The crank of an indexing drive gets its torque through one gear on its shaft. Design that gear.

Heights are from the upper face of a hardened thrust washer (8.1 mm bore, 21 mm outside) on which the shaft's shoulder and the gear both stand.
- Shaft seat: 10.02 mm, from 0 to 7 mm. A round-ended key of 3 x 3 x 6 mm stands 1.2 mm proud at mid-height.
- The gear is pushed on from below, and must not work loose.
- A bearing's lower face at 7.25 mm limits the upward play.
- Mating gear: 47 teeth, module 1, 20°, axis at 41.5 mm, teeth from 0 to 7 mm.
- Room: a round bay of 41 mm.
- Torque: up to 4.3 N m, reversing, at 30 rpm in grease.
- Quantity: 60 a year.

2 x 41.5 - 47 gives 36 teeth. The tip diameter is 38 mm, so 1.5 mm is left to the bay all round.

The gear is a flat disc, 7 mm wide, because both faces have work to do. The lower one runs on the thrust washer, and the upper one stops against the bearing after 0.25 mm.

The 10 mm bore is pressed onto the 10.02 mm seat. A 0.3 mm chamfer at its upper end leads it on, since that end goes first. The keyway is broached, 3 mm wide and 1.4 mm deep. If the press fit gave nothing, the key's 3 mm straight flank would carry 4.3/0.005 = 860 N, or 240 MPa. That decides for 42CrMo4 more than the teeth do, which see about 240 N. The teeth are hobbed.

The part in CadQuery (millimetres):

```python
"""Driver gear."""

import math
import cadquery as cq

small_lead_in = 0.3
keys = {10: (3, 1.8, 1.4), 12: (4, 2.5, 1.8)}  # DIN 6885 by shaft: width, depth in the shaft, depth in the hub
module, pressure_angle, backlash, gear_w = 1, 20, 0.08, 7
driver_teeth = 36
gear_bore = 10


def polar(radius, angle):
    return radius * math.cos(math.radians(angle)), radius * math.sin(math.radians(angle))


def gear_sketch(teeth):
    """Involute teeth, the first one centred on +X."""
    pitch = module * teeth / 2
    base, root, tip = pitch * math.cos(math.radians(pressure_angle)), pitch - 1.25 * module, pitch + module

    def half_tooth(radius):
        roll, at_pitch = math.acos(min(base / radius, 1)), math.radians(pressure_angle)
        return math.degrees((math.pi * module - 2 * backlash) / (4 * pitch) + math.tan(at_pitch) - at_pitch - math.tan(roll) + roll)

    sketch = cq.Workplane("XY").moveTo(*polar(root, -half_tooth(root)))
    for k in range(teeth):
        middle = 360 * k / teeth
        rising, falling = ([polar(r, middle + side * half_tooth(r)) for r in (root, pitch, tip)] for side in (-1, 1))
        sketch = (
            sketch.threePointArc(rising[1], rising[2])
            .threePointArc(polar(tip, middle), falling[2])
            .threePointArc(falling[1], falling[0])
            .threePointArc(polar(root, middle + 180 / teeth), polar(root, middle + 360 / teeth - half_tooth(root)))
        )
    return sketch.close()


def keyway_sketch(bore):
    width, _, depth = keys[bore]
    return cq.Workplane("XY").rect(bore / 2 + depth, width, centered=(False, True))


gear = (
    gear_sketch(driver_teeth)
    .extrude(gear_w)
    .faces(">Z")
    .workplane(origin=(0, 0, gear_w))
    .cskHole(gear_bore, gear_bore + 2 * small_lead_in, 90)
    .cut(keyway_sketch(gear_bore).extrude(gear_w))
)

result = gear
```
